Turned by a crank, this screw drives a slide through 180 mm against 700 N and must not run back when released. Along its axis from the outer face of the slide's boss, outward positive, two 12 mm bore thrust bearings present their faces at -24 and +7 mm with a 12 mm bush between; a dial hub with a 10 mm bore seats on the screw at +10 in a 12.5 mm recess, and a crank with a 10 mm bore fills +21.3 to +35.3, locked by a radial M4 screw and clamped by an M10 nut at 25 Nm. Inward, a bronze Tr16 x 2 nut 25 mm long travels in a channel of 14 mm radius, and an 8.4 x 21 x 4 mm washer with an M8 x 16 screw forms the far stop. The yearly need is 2,000.

The clamped joint picks the material. At 25 Nm the M10 nut pulls with about 12.5 kN, and the journal's end meets the hub on a ring of only 30 mm², or 420 MPa. I use 42CrMo4 at about 30 HRC, turned from bar with tailstock support.

The 2 mm lead on a 15 mm mean diameter gives 2.4 degrees, so the thread holds itself. A 19.5 mm shoulder bears on the inner thrust bearing and also stops the nut. Beside it a 13 mm relief, below the thread root, lets the tool run out and the nut travel right up.

The journal is 11.95 mm in diameter. Just beyond its end a 9.5 mm relief keeps the seat flat for the hub. The 9.96 mm stub has a flat for the crank's set screw and ends in the M10 thread. The far end is tapped M8. Overall the screw is 277 mm long.

CAD program (CadQuery, mm):

```python
"""Long screw."""

from math import floor, radians, tan
import cadquery as cq

EDGE = 0.5
THREAD_D, LEAD, THREAD_DEPTH, CREST_GAP, ROOT_W, THREAD_ANGLE = 16, 2, 1.25, 0.25, 0.65, 30  # Tr16 x 2
SHOULDER_D, SHOULDER_L, RUNOUT_D, RUNOUT_L = 19.5, 4, 13, 5
JOURNAL_D, SEAT_D, FLAT_X, FLAT_L = 12, 10, 4, 10
SEAT_RELIEF_D, SEAT_RELIEF_L, DEBURR = 9.5, 2, 0.1  # they leave the journal's end flat for the dial hub
TIP_L = 9  # M10
RUN_PLAY, END_PLAY, JOURNAL_PLAY = 0.04, 0.03, 0.05
NUT_L = 25
STOP_SCREW_D = 8
STOP_TAP = 15
THRUST_T = 5
COLLAR_L = 7
DIAL_L = 12
DIAL_GAP = 0.3
COLLAR_SHANK = 19
HUB_FLANGE_T = 2
HUB_RELIEF_L = 2.5
SHIM_T = 0.5
CRANK_FLATS = 14
NOSE_Z = -COLLAR_SHANK - THRUST_T
SHOULDER_Z, THREAD_Z = NOSE_Z - END_PLAY, NOSE_Z - SHOULDER_L
HUB_Z = COLLAR_L + SHIM_T
DIAL_Z = COLLAR_L + DIAL_GAP
HUB_L = DIAL_Z + DIAL_L + HUB_FLANGE_T - HUB_Z
SEAT_Z = HUB_Z + HUB_RELIEF_L
CRANK_Z = HUB_Z + HUB_L + CRANK_FLATS / 2
TIP_Z = CRANK_Z + CRANK_FLATS / 2
X_TRAVEL = 180


def thread_groove(root, mouth):
    """One turn of the trapezoidal groove, right-handed, from z = 0 on the +x side."""
    wide = ROOT_W + 2 * abs(mouth - root) * tan(radians(THREAD_ANGLE / 2))
    return (
        cq.Workplane("XZ")
        .polyline([(root, -ROOT_W / 2), (mouth, -wide / 2), (mouth, wide / 2), (root, ROOT_W / 2)])
        .close()
        .sweep(cq.Wire.makeHelix(LEAD, LEAD, root), isFrenet=True)
    )


def screw_end(travel):
    return THREAD_Z - travel - NUT_L


travel = X_TRAVEL

end, runout = screw_end(travel), THREAD_Z - RUNOUT_L

screw = (
    cq.Workplane(origin=(0, 0, end))
    .circle(THREAD_D / 2)
    .extrude(runout - end)
    .faces("<Z")
    .chamfer((THREAD_D - RUNOUT_D) / 2)
)
groove = thread_groove(THREAD_D / 2 - THREAD_DEPTH, THREAD_D / 2 + CREST_GAP).val()
turns = [
    groove.moved(cq.Location(cq.Vector(0, 0, k * LEAD)))
    for k in range(floor(end / LEAD) - 1, floor(runout / LEAD) + 1)
]
screw = screw.cut(cq.Workplane().newObject(turns))

shank = (
    cq.Workplane(origin=(0, 0, runout))
    .circle(RUNOUT_D / 2)
    .extrude(THREAD_Z - runout)
    .faces(">Z").workplane()
    .circle(SHOULDER_D / 2)
    .extrude(SHOULDER_Z - THREAD_Z)
    .faces(">Z").workplane()
    .circle((JOURNAL_D - JOURNAL_PLAY) / 2)
    .extrude(SEAT_Z - SHOULDER_Z)
    .faces(">Z").workplane()
    .circle(SEAT_RELIEF_D / 2)
    .extrude(SEAT_RELIEF_L)
    .faces(">Z").workplane()
    .circle((SEAT_D - RUN_PLAY) / 2)
    .extrude(TIP_Z + TIP_L - SEAT_Z - SEAT_RELIEF_L)
)
shank = shank.faces(">Z").chamfer(1)
shank = (
    shank.edges(
        cq.selectors.BoxSelector(
            (-SHOULDER_D, -SHOULDER_D, SEAT_Z - EDGE), (SHOULDER_D, SHOULDER_D, SEAT_Z + EDGE)
        )
    )
    .edges(cq.selectors.RadiusNthSelector(-1))
    .chamfer(DEBURR)
)
screw = screw.union(shank)

flat = cq.Workplane(origin=(FLAT_X, 0, CRANK_Z)).box(SEAT_D, SEAT_D, FLAT_L, centered=(False, True, True))
screw = screw.cut(flat)

result = (
    screw.faces("<Z")
    .workplane(origin=(0, 0, end))
    .cskHole(STOP_SCREW_D, STOP_SCREW_D + 2 * EDGE, 60, depth=STOP_TAP)
)
```
